An ornamental spoked wheel, 204 mm across, decorates the front of a vending cart. The piece wanted clamps the wheel to the door and looks like an axle hub. Dimensions run forward from the mounting plate's face.

- The plate is 6.35 mm thick, 58 mm across, with an M6 thread in its middle. Nothing may stick out behind it.
- The wheel's centre is a wooden disc of plywood, 58 mm across and 18 mm thick, with a 6.6 mm bore.
- An M6 socket-head screw holds everything. Its head is 10 mm across and 6 mm high.
- A black disc, 24 mm across and 3 mm thick, hides the screw.
- Someone may pull the wheel's rim outward with 300 N.
- 120 a year, indoors.

The hub is a large, shaped washer. I turn it from 6061 aluminium in two chuckings and powder-coat it gold.

Its 58 mm foot covers the whole wooden disc, so the clamping force spreads over the wood. A pull of 300 N at the rim levers about the disc's far edge: 300 x (102 + 29) / 29 = 1.36 kN in the screw, about 67 MPa in M6.

The screw's seat is 7.5 mm thick. With 18 mm of wood, an M6 x 30 screw then reaches 4.5 mm into the 6.35 mm plate. 18 mm plywood can measure 17.1 mm and the screw can be 0.4 mm long, so it reaches 5.8 mm at the most. With a 6 mm seat it could come 0.95 mm through, or stop against the door before it clamps the wheel. Above the seat, a 12 mm bore takes the head and its key. A recess of 24.4 x 3 mm lets the black disc lie flush.

The nose tapers to a height of 21 mm, with a 4 mm rounded front edge and a 3 mm fillet at its foot.

The part in build123d (millimetres):

```python
"""Small hub. z runs forward from its foot, which lies on the wood, 18 mm in front of the mounting plate's face."""

from build123d import *

CLEAR = {3: 3.4, 4: 4.5, 5: 5.5, 6: 6.6, 10: 11}  # clearance holes, ISO 273
SMALL = dict(x=-213, z=157, tyre=102, rim=92, bore=84, deep=29, front=-252, plate=6.35, spoke=6, spoke_t=18, hub=29, nose=23, hub_t=21, flange=4, blend=3, cap=12, bolt=6, bolt_l=30, seat=7.5)
CAP_T = 3
UP = (Align.CENTER, Align.CENTER, Align.MIN)
CUT = Mode.SUBTRACT


def disc(d, z0, z1, mode=Mode.ADD):
    with Locations((0, 0, min(z0, z1))):
        Cylinder(d / 2, abs(z1 - z0), align=UP, mode=mode)


w = SMALL

with BuildPart() as part:
    with BuildSketch(Plane.XZ) as outline:
        Polygon((0, 0), (w["hub"], 0), (w["hub"], w["flange"]), (w["nose"] + 2, w["flange"]), (w["nose"], w["hub_t"]), (0, w["hub_t"]), align=None)
        fillet(outline.vertices().group_by(Axis.Y)[-1].sort_by(Axis.X)[-1], w["flange"])
        fillet(outline.vertices().group_by(Axis.Y)[1].sort_by(Axis.X)[0], w["blend"])
    revolve(axis=Axis.Z)
    disc(2 * w["cap"] + 0.4, w["hub_t"] - CAP_T, w["hub_t"], CUT)
    disc(2 * w["bolt"], w["seat"], w["hub_t"], CUT)
    disc(CLEAR[w["bolt"]], 0, w["hub_t"], CUT)

result = part.part
```
